We need the left end of the worm tunnel closed. Datum: the housing's end face on the tunnel's axis. The tunnel is 54 H6 with a 1 mm chamfer, and four M5 threads, 9.5 deep, stand round it on a 65 circle. Just inside, a lock nut 28 across ends 11 short of the face, and the worm's shaft, 15 across, comes level with the face. Both turn at 1500 rpm and may be set 1 further out. Oil stands 57 above the axis. A sight glass, 27 across, is centred at that height. Outside there is flood coolant. Stand out no more than 15, with nothing for chips to hang on. Two worm units are drawn out this way at overhaul. 40 a year.

The oil's head is a few centimetres, so sealing and clearance shape this cap, and strength doesn't. It is a round piece, turned from C45 bar, drilled, and blackened.

A spigot 53.97 across and 10 long centres it. The spigot carries an O-ring groove for a 2 mm cord, 2.7 wide, which seals in the tunnel and leaves the screws no sealing to do.

The inside is hollowed to 34, which clears the nut by 3 all round. The hollow goes 7 past the housing's face, so the shaft still has 6 in front of it at its furthest setting. A floor of 4 remains.

The flange is 78 across, 4.5 short of the sight glass, and 11 thick. That lets the M5 heads sink 5.2, flush with the face, with 5.8 of steel under them.

The model, in build123d:

```python
"""End cap."""

from build123d import *

BELOW = (Align.CENTER, Align.CENTER, Align.MAX)
M4 = (4, 0.7)
M5 = (5, 0.8)
M6 = (6, 1)
M8 = (8, 1.25)
CLEAR = {M4: 4.5, M5: 5.5, M6: 6.6, M8: 9}
COUNTERBORE = {M5: 9.5, M6: 10.5, M8: 14}
SLIP = 0.03  # off a spigot's diameter
EDGE = 0.5
CAP_ORING = (50, 2)
GROOVES = {1: (0.8, 1.5), 1.5: (1.15, 2), 2: (1.6, 2.7), 2.5: (2, 3)}  # room for an O-ring in a bore, by its cord: depth and width
TUNNEL_D = 54
CAP_D, CAP_T, CAP_PCD, CAP_SPIGOT, CAP_SINK = 78, 11, 65, 10, 5.2
CAP_GROOVE_AT, CAP_ROOM_D, CAP_FLOOR = -6.7, 34, 4
RETAINER_PCD = 90


def round_about(diameter, angles, z=0):
    """Places on a bolt circle."""
    return [Rot(0, 0, a) * Pos(diameter / 2, 0, z) for a in angles]


def spaced(count, start=0):
    return [start + 360 * k / count for k in range(count)]


CORNER_ANGLES = spaced(4, 45)
CAP_HOLES, RETAINER_HOLES = (round_about(pcd, CORNER_ANGLES, CAP_T) for pcd in (CAP_PCD, RETAINER_PCD))


def outline(points, plane=Plane.XY, radius=0):
    """A closed sketch of straight lines."""
    with BuildSketch(plane) as sketch:
        with BuildLine():
            Polyline(*points, close=True)
        make_face()
        if radius:
            fillet(sketch.vertices(), radius)
    return sketch.sketch


def stepped(start, outside, inside=(), zero=0):
    """Half the section of a turned piece that begins at start: each step is (diameter, where it ends)."""

    def side(steps):
        begins = [start] + [end for _, end in steps]
        return [(d / 2, z - zero) for (d, end), begin in zip(steps, begins) for z in (begin, end)]

    return outline(side(outside) + side(inside or [(0, outside[-1][1])])[::-1], Plane.XZ)


def ends(part):
    """The edges of both end faces."""
    levels = part.edges().group_by(Axis.Z)
    return levels[0] + levels[-1]


def drill(places, diameter, depth):
    with Locations(*places):
        Cylinder(diameter / 2, depth, align=BELOW, mode=Mode.SUBTRACT)


def o_ring_groove(bore, ring, start):
    """The groove of an O-ring that seals in a bore, as (diameter, start, end)."""
    depth, width = GROOVES[ring[1]]
    return bore - 2 * depth, start, start + width


def grooved(diameter, groove, end):
    """The steps of a diameter with a groove in it."""
    floor, start, stop = groove
    return [(diameter, start), (floor, stop), (diameter, end)]


def counterbore(places, thread, sink, depth):
    drill(places, CLEAR[thread], depth)
    drill(places, COUNTERBORE[thread], sink)


CAP_GROOVE = o_ring_groove(TUNNEL_D, CAP_ORING, CAP_GROOVE_AT)
CAP_STEPS = grooved(TUNNEL_D - SLIP, CAP_GROOVE, 0)

with BuildPart() as cap:
    revolve(stepped(-CAP_SPIGOT, [*CAP_STEPS, (CAP_D, CAP_T)], [(CAP_ROOM_D, CAP_T - CAP_FLOOR), (0, CAP_T)]), Axis.Z)
    chamfer(ends(cap), EDGE)
    counterbore(CAP_HOLES, M5, CAP_SINK, CAP_T)

result = cap.part
```
